One piece must hold a panel switch's moulded body to its threaded neck. Measured from the underside of this piece's top, a cover 0.6 mm thick lies directly below, then the body, 14.2 mm wide, with four ledges facing down at 13.9 mm. The ledges lie in grooves 3.3 mm wide, 6.3 mm to each side of the centre. The cover is 15.2 mm wide, but 13.7 mm between two notches 19.7 mm long, by which this piece must locate it. The neck has a shoulder 11.9 mm across and a collar 10.2 mm across, to be swaged to a lip 11.5 mm wide and 0.5 mm thick; it must not turn. Beside two of the ledges a live foot reaches 2.35 mm from the body's long middle line, and touchable metal keeps at least 2 mm away. Terminals pushed with 96 N and pulled with 88 N, up to 12.6 mm off centre, load the joint. Outside width may be 18 mm, and 500,000 are made a year.

The body has to be clamped from below without screws, so I form a U from 0.8 mm mild steel whose legs fold under the ledges at assembly. It is blanked, formed and pierced in the press and zinc plated; the soft steel allows the fold.

It is 19.4 mm long and 16.1 mm wide, with 14.5 mm inside for the body. Four legs, 3.0 mm wide, reach about 1.5 mm under the body. Their tips stay 5.45 mm from the middle line, 3.1 mm from the live foot.

The swaged lip needs room above the flat cover, so the top has a round boss raised by 0.6 mm, 12.6 mm across. The hole is 10.3 mm with eight scallops 0.2 mm deep, which the collar fills and so cannot turn. The lip still laps the sheet by 0.6 mm, or 0.4 mm at the scallops. 

The 96 N push is the top's hardest load, with an estimated yield from 111 N. The 88 N pull falls on the legs. It tips the body about the top's far end, 9.7 mm from the centre, so the two near legs carry 88 x 22.3 / 16 = 123 N, or 61 N each. The ledge's edge bears 0.87 mm from the middle of the leg's thickness, which makes 53 N·mm and, with the tension, about 190 MPa at the surface. Mild steel can yield from 140 MPa, so a leg may set slightly, but even then it folds open only from about 65 N·mm.

CAD program (CadQuery, mm):

```python
"""Bracket. Origin on the underside of the top. The legs stay straight until the switch is closed."""

from math import cos, pi, radians, sin, tan
import cadquery as cq

BASE_H = 15.6
MID_SEAT = 0.7
END_SEAT = 2.3
PLATE_T = 0.6
BRACKET_T, BRACKET_L, BRACKET_W, BRACKET_R = 0.8, 19.4, 16.1, 0.4
FLANGE_H, LEG_X, LEG_W = 13.6, 6.3, 3.0
LEG_IN = 2.6
BOSS_D, BOSS_H, BOSS_SLOPE, BOSS_R = 12.6, 0.6, 55, 0.2
CORNER_R = 0.3  # of stamped outlines
COLLAR_D = 10.2
COLLAR_PLAY = 0.1
SCALLOPS, SCALLOP_R, SCALLOP_DEPTH = 8, 0.5, 0.2  # in the bracket's hole; the swaged collar fills them
TERMINAL_H = 11.0
BASE_Z = TERMINAL_H - MID_SEAT
PLATE_Z = BASE_Z + BASE_H
BRACKET_Z = PLATE_Z + PLATE_T
BRACKET_FLAT = BRACKET_W - 2 * (BRACKET_T + BRACKET_R)
LEG_DROP = BRACKET_Z - BASE_Z - END_SEAT


def block(length, width, bottom, top):
    """A box centred on the Z axis, between two heights."""
    return cq.Workplane(origin=(0, 0, bottom)).box(
        length, width, top - bottom, centered=(True, True, False)
    )


def boss():
    """The round boss, in whose hollow the bushing's lip lies."""
    t = BRACKET_T
    slope = radians(BOSS_SLOPE)
    k = tan(slope / 2)
    rim = BRACKET_FLAT / 2 - 0.02
    # Corners of the upper and the lower side
    brow, brow_in = BOSS_D / 2, BOSS_D / 2 - t * k
    foot, foot_in = brow + BOSS_H / tan(slope), brow_in + BOSS_H / tan(slope)
    # Tangent lengths of the inner and the outer bends
    a, b = BOSS_R * k, (BOSS_R + t) * k
    run, rise = 1 + cos(slope), sin(slope)
    return (
        cq.Workplane("XZ")
        .moveTo(0, BOSS_H + t)
        .lineTo(brow - b, BOSS_H + t)
        .tangentArcPoint((b * run, -b * rise))
        .lineTo(foot - a * cos(slope), t + a * rise)
        .tangentArcPoint((a * run, -a * rise))
        .lineTo(rim, t)
        .lineTo(rim, 0)
        .lineTo(foot_in + b, 0)
        .tangentArcPoint((-b * run, b * rise))
        .lineTo(brow_in + a * cos(slope), BOSS_H - a * rise)
        .tangentArcPoint((-a * run, a * rise))
        .lineTo(0, BOSS_H)
        .close()
        .revolve(360, (0, 0), (0, 1))
    )


def bracket_form(length, folded):
    """The formed sheet: a U with a round boss, in whose hollow the bushing's lip lies."""
    t = BRACKET_T
    if folded:
        bottom, hollow_bottom, bends = -LEG_DROP - t, -LEG_DROP, "|X"
    else:
        bottom = -LEG_DROP - LEG_IN + (2 - pi / 2) * (BRACKET_R + t / 2)
        hollow_bottom, bends = bottom, "|X and >Z"
    outside = block(length, BRACKET_W, bottom, t).edges(bends).fillet(BRACKET_R + t)
    hollow = block(length, BRACKET_W - 2 * t, hollow_bottom, 0).edges(bends).fillet(BRACKET_R)
    return (
        outside.cut(hollow)
        .cut(block(length, BRACKET_W - 2 * LEG_IN, bottom, -t))
        .cut(cq.Workplane().circle(BRACKET_FLAT / 2 - 0.02).extrude(t))
        .union(boss())
    )


def collar_hole(depth):
    """The bracket's hole: its scallops keep the swaged bushing from turning."""
    r = (COLLAR_D + COLLAR_PLAY) / 2
    scallops = (
        cq.Workplane()
        .polarArray(r + SCALLOP_DEPTH - SCALLOP_R, 180 / SCALLOPS, 360, SCALLOPS)
        .circle(SCALLOP_R)
        .extrude(depth)
    )
    return cq.Workplane().circle(r).extrude(depth).union(scallops)


folded = True

t = BRACKET_T
# Outline of the flanges, each with two legs
legs = (
    cq.Workplane(origin=(0, 0, -2 * FLANGE_H))
    .pushPoints([(-LEG_X, 0), (LEG_X, 0)])
    .box(LEG_W, 2 * BRACKET_W, 2 * FLANGE_H, centered=(True, True, False))
)
flange = (
    cq.Workplane()
    .box(BRACKET_L, 2 * BRACKET_W, 2 * (FLANGE_H - t))
    .union(legs)
    .edges("|Y")
    .fillet(CORNER_R)
)
bracket = bracket_form(BRACKET_L, folded).intersect(flange).cut(collar_hole(BOSS_H + t))

result = bracket
```
